A pair of these feet, one on each side, holds the upright plate of a robot claw on the disc that rolls it. The disc is 20 mm across with M3 threads 7 mm from its axis and a centre screw whose head is 5.6 mm wide and 2.4 mm high; the plate is 2 mm thick, stands square on the disc with its middle plane on the axis, starts 3 mm above the disc's face, and has two M3 clearance holes 7 mm above that face and 5 mm either side of the axis. The disc turns the claw with up to 1.1 N m, a jam at the fingertips can tilt it with 0.7 N m, each foot gets one pan-head screw with a 5.6 mm head into the disc, nothing should stand out past the disc's rim, and 12,000 feet are needed a year.

Each foot is a small angle: an upright against the plate and a sole on the disc. The screw into the disc decides the sheet. It sits 6 mm from the back of the upright, so its head reaches in to 3.2 mm. In 1.5 mm sheet with a 1.5 mm inside radius the bend ends at 3.0 mm, and the head lies flat. In 2 mm sheet the bend would end at 4 mm and the head would ride up on it.

The foot is stamped from 6061-T4, folded and aged to T6. The sole's hole is close to the bend, so it is drilled afterwards. The sole follows the disc's rim, and a 6.4 mm wide notch in the corner clears the centre screw's head.

A tilt of 0.7 N m pulls one disc screw with 50 N, 5.25 mm from the upright's middle. Beside the notch that gives 260 / 4.35 = 60 MPa, a quarter of T6's yield. The upright is 18 mm wide and 11 mm high.

CAD program (build123d, mm):

```python
"""Claw foot. Its origin is on the disc's face at the back of the upright, so the disc's axis is at x = -1; z points away from the disc, which is called the horn below."""

from build123d import *

SHEET = 2
SCREW_CIRCLE = 14
CLEAR = 3.2
HORN_D = 20
FOOT_SHEET, FOOT_WIDTH, FOOT_HEIGHT, FOOT_CORNER = 1.5, 18, 11, 2
FOOT_HOLE_PITCH, FOOT_HOLE_HEIGHT = 10, 7
FOOT_WINDOW = 6.4  # room for the horn's centre screw
PALM_FACE = SHEET / 2
THROUGH = 100
PATTERN = [(SCREW_CIRCLE / 2, 0), (0, SCREW_CIRCLE / 2), (-SCREW_CIRCLE / 2, 0), (0, -SCREW_CIRCLE / 2)]


def near(shapes, *points):
    """The one of shapes that lies nearest to each point."""
    return [shapes.sort_by_distance(point)[0] for point in points]


def angle_section(base, height, sheet=SHEET):
    """Sheet folded once over a radius of its thickness, with its outer corner at the origin."""
    with BuildSketch(mode=Mode.PRIVATE) as section:
        Polygon((0, 0), (base, 0), (base, sheet), (sheet, sheet), (sheet, height), (0, height), align=None)
        fillet(near(section.vertices(), (0, 0)), 2 * sheet)
        fillet(near(section.vertices(), (sheet, sheet)), sheet)
    return section.sketch


with BuildPart() as foot:
    with BuildSketch(Plane.XZ):
        add(angle_section(HORN_D / 2, FOOT_HEIGHT, FOOT_SHEET))
    extrude(amount=FOOT_WIDTH / 2, both=True)
    fillet(foot.edges().filter_by(Axis.X).group_by(Axis.Z)[-1], FOOT_CORNER)
    with BuildSketch(), Locations((-PALM_FACE, 0)):  # the sole follows the horn's rim
        Circle(HORN_D / 2)
        with Locations(PATTERN[0]):
            Circle(CLEAR / 2, mode=Mode.SUBTRACT)
    extrude(amount=THROUGH, mode=Mode.INTERSECT)
    with BuildSketch(Plane.YZ), Locations((0, FOOT_HOLE_HEIGHT)), GridLocations(FOOT_HOLE_PITCH, 0, 2, 1):
        Circle(CLEAR / 2)
    extrude(amount=FOOT_SHEET, mode=Mode.SUBTRACT)
    Box(2 * FOOT_SHEET, FOOT_WINDOW, 2 * FOOT_SHEET, align=(Align.MIN, Align.CENTER, Align.MIN), mode=Mode.SUBTRACT)

result = foot.part
```
